Beside the elbow motor of a robot arm a cable bundle splits up to its plugs, and nothing guards it yet. Take the elbow axis as datum: x ahead, y along the axis, z up.

The motor's plugs face ahead from x = 60, the power plug at y = 135 and the encoder plug at y = 163. The bundle, 36 mm across, comes in low from the front at (178, 30, −10), should be held at (132, 62, −12), and fans out upward from (84, 66, 45). One thin lead, the encoder's, crosses to the outside at about x = 73, y = 153, z = 98 and must stay free.

The elbow casing offers M5 threads at x = 148 and 170, z = 128, on its side face at y = 152, and one at x = 87, z = −41.5, on a face at y = −25. The part must come off for access to the plugs. Expect knocks and splashes. We need 1,500 a year.

The cables need a wall on the outside and a floor to lie on. Both come from one piece of 1.9 mm S355 sheet, laser-cut, bent and powder coated.

The wall stands on the casing's side face and covers x = 62 to 182 and z = −32 to 140. Its upper rear corner is cut on a slope, so the thin lead passes above the edge. The encoder plug stays outside the wall, without a guard.

The floor is bent in at z = −32, which puts a 36 mm bundle at the asked height when it lies on it. Two slots, 24 apart, take the tie.

The two upper screws are 160 mm above the floor, and on their own they would let it swing. So a tongue of the floor runs on to the casing and ends in a small foot, 22 wide, with the third screw. The encoder plug stands in the wall's way out, so it is pulled first. That also cuts off the battery that keeps the encoder's count, so the elbow must be set to zero again afterwards. Once the tie is cut, three M5 screws free the whole cover.

The part in CadQuery (millimetres):

```python
"""Connector cover. Wall and floor beside the elbow motor's plugs; a foot on the floor props it against the casing.

The wall's outer face lies on z = 0, which is y = 153.9 along the elbow axis. Here x is the elbow's x, y is the elbow's z,
and z runs inward, against the elbow's y.
"""

from math import radians, sqrt, tan
import cadquery as cq


THIN = 1.9
K_FACTOR = 0.38
CLEAR = {3: 3.4, 4: 4.5, 5: 5.5, 6: 6.6, 8: 9, 10: 11, 12: 13.5, 16: 18}
TIE_SLOT = (3.5, 9)

# elbow
motor_side, side = -25, 152
cover_screws = [(148, 128), (170, 128)]

# connector cover
rear, front = 62, 182
top, under, floor_reach = 140, -32, 150
tie = (132, 62)
wide, long = 22, 17
foot_screw = (87, -41.5)


def allowance(angle, thick):
    return radians(abs(angle)) * thick * (1 + K_FACTOR)


def setback(angle, thick):
    """From a bend's line in the flat to the sharp corner of the underside; the inside radius is one thickness."""
    return (2 * thick if angle > 0 else thick) * tan(radians(abs(angle)) / 2) - allowance(angle, thick) / 2


def knee(start, end, centre, way):
    """A quarter bend along x about centre (y, z), bulging towards the signs in way."""
    (y, z), (j, k) = centre, way
    outer, inner = 2 * THIN, THIN
    return (
        cq.Workplane("YZ", origin=(start, 0, 0))
        .moveTo(y, z + k * outer)
        .threePointArc((y + j * outer / sqrt(2), z + k * outer / sqrt(2)), (y + j * outer, z))
        .lineTo(y + j * inner, z)
        .threePointArc((y + j * inner / sqrt(2), z + k * inner / sqrt(2)), (y, z + k * inner))
        .close()
        .extrude(end - start)
    )


bend = 2 * THIN  # outside radius of the bends
edge = floor_reach + setback(90, THIN)
heel = side + THIN - motor_side
left, right = foot_screw[0] - wide / 2, foot_screw[0] + wide / 2

wall = (
    cq.Workplane("XY")
    .polyline([(rear + 66, top), (rear, 70), (rear, under + bend), (front, under + bend), (front, top)])
    .close()
    .extrude(THIN)
    .edges("|Z").edges("not <Y").fillet(8)
    .faces(">Z").workplane(origin=(0, 0, 0))
    .pushPoints(cover_screws)
    .hole(CLEAR[5])
)

slots = (
    cq.Workplane("XZ", origin=(tie[0], under, side + THIN - tie[1]))
    .pushPoints([(0, -12), (0, 12)])
    .rect(TIE_SLOT[1], TIE_SLOT[0])
    .extrude(-THIN)
    .edges("|Y").fillet(1)
)
floor = (
    cq.Workplane("XZ", origin=(0, under, 0))
    .polyline([
        (rear, bend), (rear, edge), (left, edge), (left, heel - bend), (right, heel - bend), (right, edge),
        (front - 40, edge), (front, 70 + setback(90, THIN)), (front, bend),
    ])
    .close()
    .extrude(-THIN)
    .edges("|Y")
    .edges(cq.selectors.BoxSelector((right + 1, under - 1, bend + 1), (front + 1, under + THIN + 1, edge + 1)))
    .fillet(8)
    .edges("|Y")
    .edges(cq.selectors.BoxSelector((rear - 1, under - 1, edge - 1), (right + 1, under + THIN + 1, edge + 1)))
    .fillet(6)
    .cut(slots)
)

foot = (
    cq.Workplane("XY", origin=(left, under - long, heel - THIN))
    .box(wide, long - THIN, THIN, centered=False)
    .edges("|Z").edges("<Y").fillet(6)
    .faces(">Z").workplane(origin=(0, 0, 0))
    .pushPoints([foot_screw])
    .hole(CLEAR[5])
)

result = (
    wall
    .union(knee(rear, front, (under + bend, bend), (-1, -1)))
    .union(floor)
    .union(knee(left, right, (under - THIN, heel - bend), (1, 1)))
    .union(foot)
)
```
